Seven cables leave the body of a wall-climbing robot, cross a round housing of 140 mm diameter side by side, and hang free to a torso that swings through 90°. This part holds them on the housing so that the swing never tugs at the seals behind. From the housing's middle, right to left, the cables lie at −27, −18, −9, 0, 9, 18 and 27 mm, with diameters of 5, 4, 7, 4, 7, 4 and 5.5. They follow the housing's curve. Two M4 threads, 7.5 deep, wait in the housing at 38 mm either side of the middle. It works in rain and sanding dust, must not cut a jacket, and 50 a year are wanted.

Each cable needs its own grip, because one flat bar would squeeze the 7 mm cables and leave the 4 mm ones loose. The part is a saddle with seven grooves, each as wide as its cable and 0.3 mm shallower, so every jacket is pinched by the same amount when the saddle sits down on the housing.

The grooves curve round the housing's axis and have round bottoms, so the cables aren't kinked. Curved grooves of four widths are awkward to mill. Powder-printed PA12 gives them at no extra cost, and fifty a year wouldn't repay a mould.

The block is 88 long, 16 wide and 10 high over the housing. That leaves 3.3 mm of nylon above the deepest groove and at least 3.5 mm between neighbours. The two M4 holes stand outside the outermost cables, with about 6 mm of solid material between hole and groove.

When the torso stands up, the cables bend outward over the edges where the grooves leave the block, and a square edge there can cut a jacket. Every groove's mouth is therefore rounded by 1 mm at both ends; the thinnest wall between neighbours still keeps 1.5 mm there.

The saddle also fits its threads turned end for end. The 5 mm cable would then lie 0.2 mm loose in a groove 5.2 deep, and the 5.5 mm cable would be pinched by 0.8 mm. An R, sunk 0.5 mm into the top over the 5 mm cable's groove, shows which end goes to the right.

The part in CadQuery (millimetres):

```python
"""Cable clamp."""

import cadquery as cq

CLEAR = {2.5: 2.9, 3: 3.4, 4: 4.5, 5: 5.5, 6: 6.6, 8: 9, 10: 11, 12: 13.5}
SKIN = 140  # the link's outside diameter
TRUNK = 7  # round cable: 2.5 mm2 a pole, and a CAN pair
HARNESS = {"scanner": 5, "right camera": 4, "right arm": TRUNK, "head": 4, "left arm": TRUNK, "left camera": 4, "sander": 5.5}
LANE_PITCH, LANE_SCREWS = 9, (-38, 38)
LANES = {name: LANE_PITCH * (k - len(HARNESS) // 2) for k, name in enumerate(HARNESS)}
CLAMP = (10, 16, 88)
CLAMP_GRIP = 0.3
CLAMP_MOUTH = 1  # round at both ends of each groove, where the cables bend
CLAMP_MARK = 0.5  # depth of the R that shows the right-hand end
LETTER_R = [(-2, -3), (-1, -3), (-1, -0.5), (0, -0.5), (1, -3), (2, -3), (1, -0.5), (2, -0.5), (2, 3), (-2, 3)]  # its outline, from its middle


def make_cable_clamp():
    """A saddle with a groove for each cable; z is the housing's axis and points to the right, so the cable at -27 lies at z = 27."""
    (height, width, length), r = CLAMP, SKIN / 2
    clamp = (
        cq.Workplane("YZ", origin=(r + height, 0, 0))
        .rect(width, length)
        .extrude(-height - 1)
        .edges("|X")
        .fillet(4)
        .cut(cq.Workplane("XY").circle(r).extrude(length / 2, both=True))
    )

    grooves = cq.Workplane("XZ")
    for name, d in HARNESS.items():
        grooves = grooves.moveTo(r, -LANES[name]).slot2D(2 * (d - CLAMP_GRIP), d)
    clamp = clamp.cut(grooves.revolve(360, (0, 0, 0), (0, 1, 0)))

    # The grooves' edges in the block's two long faces, without those faces' own outlines
    clamp = (
        clamp.edges()
        .filter(
            lambda e: abs(abs(e.Center().y) - width / 2) < 0.01
            and r < e.Center().x < r + height - 1
            and abs(e.Center().z) < LANE_SCREWS[1]
        )
        .fillet(CLAMP_MOUTH)
    )

    letter = (
        cq.Workplane("YZ", origin=(r + height, 0, -LANES["scanner"]))
        .polyline(LETTER_R)
        .close()
        .moveTo(0, 1.25)
        .rect(2, 1.5)
        .extrude(-CLAMP_MARK)
    )
    screws = (
        cq.Workplane("YZ", origin=(r + height, 0, 0))
        .pushPoints([(0, z) for z in LANE_SCREWS])
        .circle(CLEAR[4] / 2)
        .extrude(-height - 1)
    )
    return clamp.cut(letter).cut(screws)


result = make_cable_clamp()
```
